Six motor leads run along the side of a drone's arm, and must be kept from swinging into the rotors just above and below. This guide stands on a small flat seat on the arm's motor mount, with an M4 thread 11.5 mm deep; measure everything from that thread's mouth. Around the seat, the mount's wall lies 2 mm or more further in. The leads are 6 mm thick and run along the arm. Three pass above the thread and three below, with centres 9, 16 and 23 mm out from the seat and 12.5, 10.5 and 8.5 mm above or below it. They are fitted before the guide, and a dealer must be able to free them. The rotors shake the arm at 27 to 40 Hz, in rain and sun. We need 8,000 a year.

The leads already lie in place when the guide goes on, so it has to close over them from outside. I make it a T: one post between the two groups, and a plate across the top. A single M4 x 40 screw runs down the post and takes 10 mm of the thread. It goes in with medium-strength locking compound, because the nylon creeps under its head and the arm shakes; a dealer can still undo it.

The post is 9.6 mm thick at most. The nearest lead's edge is 5.5 mm from the middle, which leaves 0.7 mm. The plate's underside stands 27 mm out, 1 mm beyond the outermost lead. Ribs 19 mm above and below the middle close the outer sides, 2.5 mm from the nearest leads. They stop 1 mm short of the seat's level. At the plate's edge toward the motors, where the mount's wall comes nearest, that leaves under 4 mm open beneath each rib, and a 6 mm lead can't get out. Ribs 3 mm shorter would leave over 6 mm there, and a lead could slip out.

The leads are then penned in and not pinched, but they lie loose, and at 27 to 40 Hz they would chafe on the glass-filled nylon. Before the guide goes on, each group of three must be wrapped in a woven polyester sleeve 30 mm long and about 0.5 mm thick, tied at both ends beyond the plate. The plate is 18 x 76 mm. Post and ribs taper toward the seat, so the PA6-GF30 moulding draws straight from its tool.

CAD program (build123d, mm):

```python
"""Lead clamp. Three phase leads pass on each side of its post."""

import math
from build123d import *

DRAFT = 1
CLEAR = {3: 3.4, 4: 4.5, 5: 5.5, 6: 6.6, 8: 8.5}
LEAD_CLAMP = (18, 76)
LEAD_CLAMP_H = 30


def tan(degrees):
    return math.tan(math.radians(degrees))


def four(x, y):
    return [(x, y), (-x, y), (-x, -y), (x, -y)]


def rect(w, h, x=0, y=0):
    return [(x + u, y + v) for u, v in four(w / 2, h / 2)]


def both_sides(half):
    return [*half, *((-p[0], *p[1:]) for p in half[::-1])]


def corners(points, r=0):
    """Each corner of an outline, anticlockwise: its point, radius, and the ways in and out."""
    spots = [(Vector(p[0], p[1]), p[2] if len(p) > 2 else r) for p in points]
    if sum(a.cross(b).Z for (a, _), (b, _) in zip(spots, spots[1:] + spots[:1])) < 0:
        spots.reverse()
    return [(b, radius, (b - a).normalized(), (c - b).normalized()) for (a, _), (b, radius), (c, _) in zip(spots[-1:] + spots, spots, spots[1:] + spots[:1])]


def inset(points, by, r=0):
    out = []
    for p, radius, u, v in corners(points, r):
        q = p + Vector(-u.Y - v.Y, u.X + v.X) * (by / (1 + u.dot(v)))
        out.append((q.X, q.Y, radius and max(radius - math.copysign(1, u.cross(v).Z) * by, 0.3)))
    return out


def sketch(points, r=0, z=0):
    """A polygon with rounded corners, at height z."""
    arcs = []
    for p, radius, u, v in corners(points, r):
        half, p = math.radians(u.get_angle(v)) / 2, p + Vector(0, 0, z)
        back = radius * math.tan(half)
        arcs.append((p - u * back, p + (v - u).normalized() * (radius / math.cos(half) - radius), p + v * back) if radius else (p, None, p))
    edges = []
    for (a, m, b), (c, _, _) in zip(arcs, arcs[1:] + arcs[:1]):
        edges += [Edge.make_three_point_arc(a, m, b)] if m is not None else []
        edges += [Edge.make_line(b, c)] if (c - b).length > 1e-6 else []
    return Face(Wire(edges))


def lofted(*faces, ruled=True):
    with BuildPart() as p:
        loft(list(faces), ruled=ruled)
    return p.part.solid()


def prism(points, z0, z1, r=0, draft=0):
    """An outline extruded from z0 to z1, narrowing by the draft."""
    if draft:
        return lofted(sketch(points, r, z0), sketch(inset(points, abs(z1 - z0) * tan(draft), r), 0, z1))
    with BuildPart() as p:
        extrude(sketch(points, r, min(z0, z1)), abs(z1 - z0), dir=(0, 0, 1))
    return p.part.solid()


def turned(profile, x=0, y=0):
    """A profile of (radius, z) revolved about an upright axis."""
    with BuildPart() as p:
        revolve(Plane.XZ * sketch(profile), Axis.Z)
    return Pos(x, y) * p.part.solid()


def rod(d, z0, z1, x=0, y=0, draft=0):
    if draft:
        return turned([(0, z0), (d / 2, z0), (d / 2 - abs(z1 - z0) * tan(draft), z1), (0, z1)], x, y)
    return Solid.make_cylinder(d / 2, abs(z1 - z0), Plane((x, y, min(z0, z1))))


def cored(d, narrow, wide, x=0, y=0):
    """What a core pin leaves: a hole of d at its narrow end."""
    return rod(d, narrow, wide, x, y, -0.7)


def join(*solids):
    add(list(solids))


def cut(*solids):
    add(list(solids), mode=Mode.SUBTRACT)


(w, length), top = LEAD_CLAMP, LEAD_CLAMP_H
with BuildPart() as p:
    add(prism(both_sides([(w / 2 - 4, -length / 2), (w / 2, 14 - length / 2), (w / 2, length / 2 - 14), (w / 2 - 4, length / 2)]), top - 3, top, 2, 10))
    add(rod(9.6, top - 3, 0, draft=0.6))
    join(*(prism(rect(w - 4, 2.6, 0, s * 19), top - 3, 1, 0, DRAFT) for s in (-1, 1)))  # they end too near the mount's wall for a lead to slip out
    cut(cored(CLEAR[4], top, 0))

result = p.part
```
